- Job: turn a potentiometer's shaft from a servo on the same axis, through 270 degrees.
- Datum: the potentiometer's mounting face; distances run toward the servo.
- Shaft: 6 mm, round or flatted, dry, ending anywhere from 9 to 23. Its threaded bush may reach 4.5.
- Servo horn: a 7 mm boss with its end face at 26.8. Two arms flush with that face span 10, 4 wide and 1.5 thick. The servo's fixed front is at 30.6.
- Behind the horn's 0.8 mm web, the servo's output has an M2.5 thread, 5 deep.
- Torque: at least 0.02 N m must reach the shaft, and never over 0.15, though the servo can give 0.18.
- The shaft slides in and out by hand and must not be marked.
- Clear width between the fixed legs around it: 20 mm.
- 400 a year.

Since the servo can exceed what the shaft may take, the grip has to slip. A groove of 9 mm diameter holds one 5 x 2 mm O-ring, which the shaft squeezes by about 22%. I estimate slip at 0.05 to 0.09 N m on a round shaft. The groove starts 1.2 mm from the mouth, so even a shaft ending at 9 mm passes through the ring.

Acetal rod is turned to 15 mm diameter and 24 mm length, because groove and bore must run true. The bore is reamed to 6.1 mm, which keeps a flatted shaft centred. Its last millimetre stays at 5.9 mm, so the reamer need not reach the bottom.

A 1.5 mm web takes an M2.5 x 6 screw, driven down the bore, that clamps coupler and horn to the servo.

The pocket for the horn is milled 2.1 mm deep with 0.05 mm play. It is 12.2 mm long, so its 1.1 mm corner radii lie beyond the ends of the arms.

The part in CadQuery (millimetres):

```python
"""Coupler. Z = 0 is its end at the servo, 28.9 mm from the mounting face, and Z runs toward the potentiometer."""

import cadquery as cq

LID_THICK = 3
RECESS_DEPTH = 1.6
BOX_DEPTH = 23
SERVO_END_PLAY = 0.4
BOSS_TOP = 27
SPLINE_LENGTH = 3
HORN_D = 7
HORN_SOCKET = 2.8
HORN_WEB = 0.8
HORN_SPAN = 10
ARM_WIDTH = 4
HORN_SCREW_HOLE_D = 2.7
COUPLER_D, COUPLER_LENGTH, COUPLER_BREAK = 15, 24, 0.3
COUPLER_GAP = 4.5  # from the front of the box round the servo, which lies 33.4 from the mounting face
SHAFT_BORE_D, SHAFT_LEAD_IN = 6.1, 0.4  # the reamed bore keeps a flatted shaft centred against the ring
HEAD_SEAT_D, HEAD_SEAT_DEPTH, COUPLER_WEB = 5.9, 1, 1.5
POCKET_PLAY, POCKET_R = 0.05, 1.1
RING_BORE, RING_CORD = 5, 2
RING_GROOVE_D, RING_GROOVE_WIDTH, RING_LIP = RING_BORE + 2 * RING_CORD, 2.6, 1.2
RING_GROOVE_AT = COUPLER_LENGTH - RING_LIP - RING_GROOVE_WIDTH / 2
SERVO_AT = LID_THICK - RECESS_DEPTH + SERVO_END_PLAY
BOX_END = LID_THICK + BOX_DEPTH
HORN_AT = SERVO_AT + BOSS_TOP + SPLINE_LENGTH - HORN_SOCKET
COUPLER_AT = BOX_END + COUPLER_GAP
POCKET_DEPTH = HORN_AT + HORN_SOCKET + HORN_WEB - COUPLER_AT
POCKET_D, POCKET_WIDTH, POCKET_LENGTH = HORN_D + POCKET_PLAY, ARM_WIDTH + POCKET_PLAY, HORN_SPAN + 2 * POCKET_R
BORE_DEPTH = COUPLER_LENGTH - POCKET_DEPTH - COUPLER_WEB

coupler = (
    cq.Workplane("XY")
    .circle(COUPLER_D / 2)
    .extrude(COUPLER_LENGTH)
    .edges("%CIRCLE")
    .chamfer(COUPLER_BREAK)
)

# Shaft bore with the grip ring's groove; the horn screw is reached down it
coupler = (
    coupler.faces(">Z")
    .workplane()
    .cskHole(SHAFT_BORE_D, SHAFT_BORE_D + 2 * SHAFT_LEAD_IN, 90, depth=BORE_DEPTH - HEAD_SEAT_DEPTH)
    .faces(">Z")
    .workplane()
    .cboreHole(HORN_SCREW_HOLE_D, HEAD_SEAT_D, BORE_DEPTH)
)
ring_groove = (
    cq.Workplane("XY", origin=(0, 0, RING_GROOVE_AT))
    .circle(RING_GROOVE_D / 2)
    .extrude(RING_GROOVE_WIDTH / 2, both=True)
)
coupler = coupler.cut(ring_groove)

# The horn's boss centres the coupler in this pocket, and its arms key it
pocket = (
    cq.Workplane("XY")
    .rect(POCKET_LENGTH, POCKET_WIDTH)
    .extrude(POCKET_DEPTH)
    .edges("|Z")
    .fillet(POCKET_R)
    .union(cq.Workplane("XY").circle(POCKET_D / 2).extrude(POCKET_DEPTH))
)
pocket_reach = COUPLER_D / 2 - 2 * COUPLER_BREAK
coupler = (
    coupler.cut(pocket)
    .faces("<Z")
    .edges(
        cq.selectors.BoxSelector(
            (-pocket_reach, -pocket_reach, -0.1), (pocket_reach, pocket_reach, 0.1), boundingbox=True
        )
    )
    .chamfer(COUPLER_BREAK)
)

result = coupler
```
